- It joins a gearmotor's shaft to the output shaft of a track drive, inside a dry housing. The two shafts are held by separate parts and won't line up exactly.
- Datum: the gearmotor's mounting face, 0, measured along the shaft.
- Motor shaft: Ø12, ends at 15, key 4 wide from 5 to 14.5.
- Output shaft: Ø12.01, starts at 15.5, key 4 wide with round ends from 16.2 to 26.2. Both keys stand 7.5 from the axis.
- Behind: the motor's pilot face at 2.5. Ahead: a ball bearing's face at 27, whose inner ring is 17.1 across.
- Around: screw heads 12.5 from the axis; a circlip of 24 inside diameter next to the bearing.
- Torque: 3.2 N m steady, 6 N m peak, both ways, at 235 rpm.
- Needed: 50 a year.

A plain keyed sleeve is enough, because the shafts nearly meet and the offset is small. It is turned from 6061 and one keyway is broached right through, so it slides over both keys.

The bore is 12.1 mm, about 0.1 loose on each shaft. The sleeve floats and the keys alone drive it; a tight bore would force the bearings to take up the misalignment.

At 6 N m the output shaft's key presses with about 880 N on 8.7 mm² of straight flank, some 100 MPa, well below the alloy's yield of 275. The outside is 20 mm, which leaves 2.2 mm over the keyway and 2.5 mm to the screw heads. At the tapered end the wall over the keyway thins to 0.7 mm, and to 0.4 mm at its corners, but the taper starts 0.8 mm past the key's straight flank, so the key doesn't press there.

The length is 23.5 mm, with 0.5 mm free at either end. The bearing end tapers to 17 mm, so if the sleeve drifts that way it touches only the inner ring, which turns with it. If it drifts the other way it rubs on the motor's pilot face, which stands still. Straight keys give it no steady thrust, so the rub is light; grease that face when the sleeve is fitted.

The model, in build123d:

```python
"""Coupling. z runs along the shafts towards the output shaft; the gearmotor's mounting face lies at z = 112."""

from build123d import *

CUP_FLOOR = 116
DRIVE_SEATS = (139, 157)
INNER_SLOT = (4.02, 7.8)
COUPLING_SPAN, COUPLING_BORE = (CUP_FLOOR - 1, DRIVE_SEATS[0] - 0.5), 12.1  # it floats on both shafts, driven by their keys


def outline(*points, on=Plane.XY):
    """A face through corners (u, v); a third number rounds that corner."""
    with BuildSketch(on) as face:
        Polygon(*[p[:2] for p in points], align=None)
        for p in points:
            if len(p) > 2:
                fillet(face.vertices().sort_by_distance((p[0], p[1], 0))[0], p[2])
    return face.sketch if face.sketch.faces()[0].normal_at().dot(on.z_dir) > 0 else outline(*points[::-1], on=on)


def half_section(*points):
    """Half the section of a round piece, through corners (diameter, z); a third number chamfers that corner."""
    corners = [Vector(p[0] / 2, p[1]) for p in points]
    broken = []
    for k, (p, here) in enumerate(zip(points, corners)):
        near = corners[k - 1], corners[(k + 1) % len(corners)]
        broken += [here + (n - here).normalized() * p[2] for n in near] if len(p) > 2 else [here]
    return outline(*[(v.X, v.Y) for v in broken], on=Plane.XZ)


def block(xs, ys, zs, on=Plane.XY, mode=Mode.ADD):
    with Locations(on.location * Pos(min(xs), min(ys), min(zs))):
        Box(*(max(span) - min(span) for span in (xs, ys, zs)), align=(Align.MIN,) * 3, mode=mode)


def pocket(xs, ys, zs, on=Plane.XY):
    block(xs, ys, zs, on, Mode.SUBTRACT)


def both(size):
    return -size, size


a, b = COUPLING_SPAN
with BuildPart() as sleeve:
    revolve(half_section((COUPLING_BORE, a, 0.4), (20, a, 0.5), (20, b - 1.5), (17, b), (COUPLING_BORE, b, 0.4)))
    pocket((0, INNER_SLOT[1]), both(INNER_SLOT[0] / 2), (a, b))

result = sleeve.part
```
